The side doors of a street sweeper hang on a steel bar at each rear corner, and that bar has to be tied to the frame. With x forward from the rear axle and z up from the ground, the bar's front face runs from (-279, 374) to (-246, 664), and it reaches from 320 to 345 mm off the machine's middle. Its hinges are at z = 400 and 640.

The frame there is an upright 25 mm square tube, centred on x = -123, with its inner face 326 mm off the middle. A drawer passes inside 310. Someone leaning on the open door puts about 360 N sideways on the upper hinge, whose pin is near x = -273. Outdoors, 300 a year, left and right.

Bar and tube are 110 to 140 mm apart, and a flat plate on edge bridges that with no bending. It is S235, 6 mm thick, from 320 to 326 mm off the middle: outside the drawer, flat against the tube's inner face, and square behind the bar.

An arm 50 high reaches forward at each hinge, so the load goes straight to the tube. The arms overlap the tube by 20 mm and stop 4.5 short of its front edge, which leaves room for a weld. Between them only a strip 18 wide follows the leaning bar.

The upper arm alone would carry 360 N x 137 mm = 49 N m sideways. On 50 x 6 that is about 164 MPa, under the 235 of the steel, and the bar passes some of it to the lower arm. The plate is symmetrical through its thickness, so one laser-cut shape serves both sides.

CAD program (FreeCAD, mm):

```python
"""Hinge web."""

import FreeCAD as App
import Part
from FreeCAD import Vector

WALL = 4
SIDE_OUTLINE = [(-112, 30, 30), (668, 30, 30), (884, 165, 30), (876, 265, 200), (812, 465, 1200), (640, 862, 150), (270, 872, 4000), (-243, 838, 110), (-306, 290, 1500), (-314, 160, 30)]
SIDE_HINGE_Z = (400, 640)
BAND_STEP = 7
HOOP_X = (-123, 472)
HINGE_BAR_T = 6
HINGE_ARM_W = 50


def band_face(corner):
    """The outside of the machine's skin, BAND_STEP inside the side outline, from that corner to the next."""
    (x0, z0, _), (x1, z1, _) = SIDE_OUTLINE[corner], SIDE_OUTLINE[corner + 1]
    normal = Vector(z1 - z0, 0, x0 - x1).normalize()
    return Vector(x0, 0, z0) - normal * BAND_STEP, normal


def make_hinge_web():
    """Ties a hinge bar to the frame's upright tube, by an arm at each hinge.

    Drawn flat: x is the machine's, y is the height above the ground, and z runs through the thickness."""
    origin, normal = band_face(7)

    def back(z, depth=0):
        point = origin - normal * (WALL + HINGE_BAR_T + depth)
        return point.x - (z - point.z) * normal.z / normal.x

    low, high, front = SIDE_HINGE_Z[0] - 15, SIDE_HINGE_Z[1] + 15, HOOP_X[0] + 8
    inner_low, inner_high = low + HINGE_ARM_W, high - HINGE_ARM_W
    corners = [(back(low), low, 0), (front, low, 3), (front, inner_low, 3), (back(inner_low, 18), inner_low, 15),
               (back(inner_high, 18), inner_high, 15), (front, inner_high, 3), (front, high, 3), (back(high), high, 0)]
    points = [Vector(u, v, 0) for u, v, _ in corners]
    web = Part.Face(Part.makePolygon(points + points[:1])).extrude(Vector(0, 0, HINGE_BAR_T))
    for radius in (3, 15):
        middles = [Vector(u, v, HINGE_BAR_T / 2) for u, v, r in corners if r == radius]
        edges = [e for e in web.Edges if any(e.CenterOfMass.distanceToPoint(m) < 0.01 for m in middles)]
        web = web.makeFillet(radius, edges)
    return web


result = make_hinge_web()
Part.show(result)
```
